A hollow ring guards each front propeller, and its underside needs closing with a flat piece.

From the rotor's axis, the ring's outer shell ends at 600 mm radius and the inner liner's face is at 536 mm. Both are ABS and are bonded to your piece, as is a 10 mm foam core above it.

Three aluminium inserts hold the ring to the craft. Their lands must come through to the underside, so that the mounting screws clamp metal only. Above its land each insert has a flange, as long as the land and 42 mm wide, which is bonded to the top of your piece and to the core. A hand may press on the ring with 200 N. The lands are centred at 563 mm radius, 14 mm wide, and lie along the ring. One is 88 mm long and sits at the ring's inboard side. Two are 50 mm long, at 15° and 120° from outboard, both turned the same way. The left and right rings are mirror images. Make it light; we build 20 rings a year.

The base closes the ring and ties shell, liner and core together. Beside the inserts' flanges, base and core also pass the mounting loads between inserts and shell. In shear these loads are small: if one 50 mm insert took the hand's 200 N alone, the sheet would be sheared along the flange's two long edges at 200 / (2 × 50 × 0.8) = 2.5 MPa, and ABS bears about 20 MPa. Bending is harder on it. The flange ends 16 mm short of the shell's outer face. If half the load crossed that gap over the insert's 50 mm, a bare sheet held at both edges would be stressed to (100 × 16 / 2) / (50 × 0.8² / 6) = 150 MPa, and ABS yields at about 40 MPa. The sheet therefore depends on the foam core, which is bonded to it and stiffens it, but no sum here shows that this is enough. Before the series is cut, hold a bonded ring by its inserts and press it with 200 N, first over a 50 mm insert and then midway in the widest gap between inserts; nothing may crack or come loose. To keep the ring light, the base is 0.8 mm ABS sheet, the same plastic as shell and liner, so one adhesive suits all three.

It is a flat annulus of 600 mm outer and 536 mm inner radius, laser cut in one pass. Three slots let the inserts' lands through. Each is 0.6 mm longer and wider than its land, which leaves room to place the insert before the adhesive sets.

The slots are not symmetrical, but a flat sheet can be turned over. One cutting file therefore serves the left and right rings. The visible face is painted.

The model, in FreeCAD:

```python
"""Front ring base."""

import math
import FreeCAD as App
import Part
from FreeCAD import Vector

RING_R = 600
LINER_R = 536
RING_BASE_T = 0.8
INSERT_R = 563
INSERT_LAND = 14
RING_INSERT_L = 88
RIB_INSERT_L = 50
RIB_ANGLES = (-15, -120)


def polar(radius, angle):
    return radius * math.cos(math.radians(angle)), radius * math.sin(math.radians(angle))


def plate(face, thickness):
    """A flat piece about its middle plane, so that it can be turned over for the other hand."""
    return face.translated(Vector(0, 0, -thickness / 2)).extrude(Vector(0, 0, thickness))


def rectangle(length, width):
    x, y = length / 2, width / 2
    return Part.makePolygon([
        Vector(-x, -y, 0), Vector(x, -y, 0), Vector(x, y, 0), Vector(-x, y, 0), Vector(-x, -y, 0),
    ])


turn = 0

wires = [Part.Wire(Part.makeCircle(RING_R)), Part.Wire(Part.makeCircle(LINER_R))]
for angle, length in ((180, RING_INSERT_L), *((angle + turn, RIB_INSERT_L) for angle in RIB_ANGLES)):
    slot = rectangle(length + 0.6, INSERT_LAND + 0.6)
    slot.Placement = App.Placement(
        Vector(*polar(INSERT_R, angle), 0), App.Rotation(Vector(0, 0, 1), angle + 90)
    )
    wires.append(slot)

face = Part.makeFace(wires, "Part::FaceMakerBullseye")

result = plate(face, RING_BASE_T)
Part.show(result)
```
